Between the two rotors of a cargo drone, a shaft end, its nut and a seal need a smooth cover that turns with the lower hub at 493 rpm. Heights count from the hub's flat top, which is 430 mm across. The nut is 200 mm in diameter and the shaft end stands 23 mm high. Three open pockets in the hub reach out to 217 mm radius and should be covered too; between them are M6 threads at 165 and 200 mm radius, one pair every 120 degrees. A 140 mm mast comes up through the middle, turning the other way, and carries a 176 mm sleeve from 300 mm upward. The cover meets rain and rotor wash. Twelve a year.

The cover is round and thin, and only a dozen are made a year, which suits spinning over a simple former. I use 2 mm 5052, a soft alloy that takes the shape, with 8 mm inside radii at the bends.

It is a tapered chimney on a wide flange. The wall runs from 142 mm radius at the foot, well outside the nut, to 88 mm at the top. It ends 290 mm up, 10 mm below the mast's sleeve. The top turns inward to a 146 mm hole, leaving 3 mm round the counter-turning mast.

The flange reaches 214 mm radius, so it closes the hub's pockets to within 3 mm of their outer edge. Six holes of 6.6 mm fit the threads between the pockets, in pairs on two radii.

The model, in CadQuery:

```python
"""Mast fairing."""

import math

import cadquery as cq

MAST_D = 140
HUB_SPOKE = 87
FAIRING_T, FAIRING_BASE_R, FAIRING_TOP_R, FAIRING_H, FAIRING_FLANGE_R, FAIRING_BOLT_R = 2, 142, 88, 290, 214, (165, 200)
CLEAR = {3: 3.4, 4: 4.5, 5: 5.5, 6: 6.6, 8: 9, 10: 11, 12: 13.5, 14: 15.5, 16: 17.5, 20: 22}

FAIRING_HOLE_R = MAST_D / 2 + 3


def fairing_section():
    """The section (r, z) of the sheet, with concentric arcs at its two bends."""
    inner = 4 * FAIRING_T
    outer = inner + FAIRING_T
    under = FAIRING_H - FAIRING_T
    turn = math.atan2(under, FAIRING_BASE_R - FAIRING_TOP_R)
    k = math.tan(turn / 2)  # tangent length per unit of bend radius
    dr, dz = k * math.cos(turn), k * math.sin(turn)
    top_r = FAIRING_TOP_R + k * FAIRING_T
    base_r = FAIRING_BASE_R + k * FAIRING_T
    return (
        cq.Workplane("XZ")
        .moveTo(FAIRING_HOLE_R, under)
        .lineTo(FAIRING_TOP_R - k * inner, under)
        .tangentArcPoint((FAIRING_TOP_R + dr * inner, under - dz * inner), relative=False)
        .lineTo(FAIRING_BASE_R - dr * outer, dz * outer)
        .tangentArcPoint((FAIRING_BASE_R + k * outer, 0), relative=False)
        .lineTo(FAIRING_FLANGE_R, 0)
        .lineTo(FAIRING_FLANGE_R, FAIRING_T)
        .lineTo(base_r + k * inner, FAIRING_T)
        .tangentArcPoint((base_r - dr * inner, FAIRING_T + dz * inner), relative=False)
        .lineTo(top_r + dr * outer, FAIRING_H - dz * outer)
        .tangentArcPoint((top_r - k * outer, FAIRING_H), relative=False)
        .lineTo(FAIRING_HOLE_R, FAIRING_H)
        .close()
    )


fairing = fairing_section().revolve(360, (0, 0, 0), (0, 1, 0))
for r in FAIRING_BOLT_R:
    fairing = fairing.cut(
        cq.Workplane("XY").polarArray(r, HUB_SPOKE, 360, 3).circle(CLEAR[6] / 2).extrude(FAIRING_T)
    )

result = fairing
```
